- Job: the flat white panel above the two selling doors of a vending vehicle. It carries a call button and a code scanner, and a sales screen is bolted on through it.
- Datum: vehicle centre on the road; y to the rear, z up. Its outside lies flush with the doors, 3 mm outside the side frame's face.
- Below: doors end at z = 1232. At the ends: covers begin at y = ±982. Leave 4 mm.
- Above: a plastic skin whose edge runs parallel to the roof line and peaks at z = 1392.
- Side frame: aluminium, 6 mm; in the middle it covers only z = 1335 and above, near y = ±790 only z = 1300 and above.
- Screen: four M6 bolts into the frame at y = -260, -115, 35 and 180, z = 1355; cable bush 24 mm at y = -40, z = 1356.
- Button and scanner: 22 mm necks at y = -790 and -865, z = 1272.
- Load: 200 N from a hand on the lower edge.
- Rain, sun. 500 a year.

The panel is flat and lies in a 3 mm step, so it is 3 mm sheet: 5052-H32, cut by laser and painted white. People touch it, so its edges are broken on the router.

It is 1,956 mm long and starts at z = 1236, which gives the 4 mm seams. The upper edge follows the roof line 3 mm below the plastic skin.

Screws would show, so it is bonded to the side frame along its upper part. In the middle it hangs 99 mm below the frame's edge. A hand's 200 N there gives 20 N m; over some 200 mm of width that is 20,000 / 300 = 67 MPa, a third of the sheet's yield.

The screen's four holes are 6.6 mm, so its bolts pass through and pull on the frame, not on the sheet. A 24 mm hole takes the cable bush. The holes for button and scanner lie where the frame is open behind, so their nuts have room. The necks measure 22 mm, and paint of 0.1 mm narrows a hole by 0.2 mm, so they would not go into 22 mm holes. The holes are therefore 22.5 mm, which leaves the necks 0.3 mm after painting.

The model, in CadQuery:

```python
"""Right header. y and z are the vehicle's; x starts at the panel's outside face and runs inward."""

import cadquery as cq

FAR = 2000
WALL = 3
GAP = 4
NOSE_LINE = ((-1308, 500), (-1208, 970), (-1060, 1420))
ROOF_LINE = (NOSE_LINE[2], (100, 1497), (1195, 1425))
TAIL_LINE = (ROOF_LINE[2], (1256, 1050), (1280, 500))
NOSE_R, TAIL_R = 290, 360
HOOP_DEPTH = 105
DOOR_END_Y = 978
DOOR_Z = 964
DOOR_H = 536
HEADER_Z = DOOR_Z + DOOR_H / 2 + GAP
SCREEN_Y = -40
BUTTON_AT = (-790, 1272)
SCANNER_AT = (-865, 1272)
BUTTON_HOLE_D = 22.5  # lets the 22 mm necks in after painting
SCREEN_CABLE, SCREEN_CABLE_D = (SCREEN_Y, 1356), 24
CLEARANCE = {3: 3.4, 4: 4.5, 4.2: 4.5, 4.8: 5.5, 5: 5.5, 6: 6.6, 8: 9, 10: 11, 12: 12.5}
SCREEN_BOLT_D = 6
SCREEN_BOLTS = [(SCREEN_Y + y, 1355) for y in (-220, -75, 75, 220)]


def side_profile(inset=0):
    """The side's outline, offset inward."""
    profile = (
        cq.Workplane("YZ")
        .moveTo(*NOSE_LINE[0])
        .threePointArc(*NOSE_LINE[1:])
        .threePointArc(*ROOF_LINE[1:])
        .threePointArc(*TAIL_LINE[1:])
        .close()
        .val()
    )
    for corner, radius in ((NOSE_LINE[2], NOSE_R), (TAIL_LINE[0], TAIL_R)):
        point = cq.Vector(0, *corner)
        vertex = min(profile.Vertices(), key=lambda v: (v.Center() - point).Length)
        profile = profile.fillet2D(radius, [vertex])
    return profile.offset2D(-inset) if inset else [profile]


header_zone = cq.Workplane("XY", origin=(0, 0, HEADER_Z)).box(
    2 * FAR, 2 * DOOR_END_Y, FAR - HEADER_Z, centered=(True, True, False)
)

panel = (
    cq.Workplane("YZ")
    .newObject(side_profile(HOOP_DEPTH + GAP - 1))
    .toPending()
    .extrude(WALL)
    .intersect(header_zone)
    .pushPoints(SCREEN_BOLTS)
    .circle(CLEARANCE[SCREEN_BOLT_D] / 2)
    .cutBlind(WALL)
    .pushPoints([SCREEN_CABLE])
    .circle(SCREEN_CABLE_D / 2)
    .cutBlind(WALL)
    .pushPoints([BUTTON_AT, SCANNER_AT])
    .circle(BUTTON_HOLE_D / 2)
    .cutBlind(WALL)
)

result = panel
```
